- Closes the open end of an upright steel post on a warehouse truck.
- The post is square tube, 90 x 90 mm outside, with 4 mm walls and 8 mm outside corner radii. Its end is sawn square.
- Both ends of two posts need closing. Electrical cables run inside one of them, so dust and fingers must stay out.
- There's no load beyond knocks from pallets and handling.
- The post is mild steel and is coated after everything on it has been joined.
- Nothing limits the height above or below the post's end.
- After the caps, a flat foot plate is welded against one face of each post. It reaches 5 mm below the post's lower end, so nothing may stand out from that face.
- 800 a year.

A steel cap welded on can't be lost or prised off on a hire site, which a push-in plug could be. It is cut by laser from 3 mm S235, the same steel as the post, and powder-coated with it.

The cap is 88 mm square, 1 mm smaller than the post on every side. That small step gives the weld a corner to start in, but it can't hold the whole bead: a MIG bead is about 3 mm wide, and rolls over the post's edge. At the lower end the bead is ground flush on the face that takes the foot plate, before that plate goes on. The corner radius is 7 mm, so the step stays even round the post's 8 mm corners.

The cap overlaps 3 mm of the tube's 4 mm wall, so it rests on the sawn end, and an even step shows the welder that it is central. It is the same either way up and in any of four positions, and one pattern fits all four ends.

The part in build123d (millimetres):

```python
"""Post cap."""

from build123d import *

POST = 90
POST_WALL = 4
POST_CAP_T = 3


def profile(plane, points):
    """A closed outline; a third number rounds that corner."""
    with BuildSketch(plane) as sketch:
        Polygon(*[p[:2] for p in points], align=None)
        for p in points:
            if len(p) > 2 and p[2]:
                fillet(sketch.vertices().sort_by_distance((p[0], p[1], 0))[0], p[2])
    return sketch.sketch


def box(u0, u1, v0, v1, r=0):
    return [(u0, v0, r), (u1, v0, r), (u1, v1, r), (u0, v1, r)]


def around(centre, size, r=0):
    return box(centre[0] - size[0] / 2, centre[0] + size[0] / 2, centre[1] - size[1] / 2, centre[1] + size[1] / 2, r)


with BuildPart() as part:
    extrude(profile(Plane.XY, around((0, 0), (POST - 2, POST - 2), 2 * POST_WALL - 1)), POST_CAP_T)

result = part.part
```
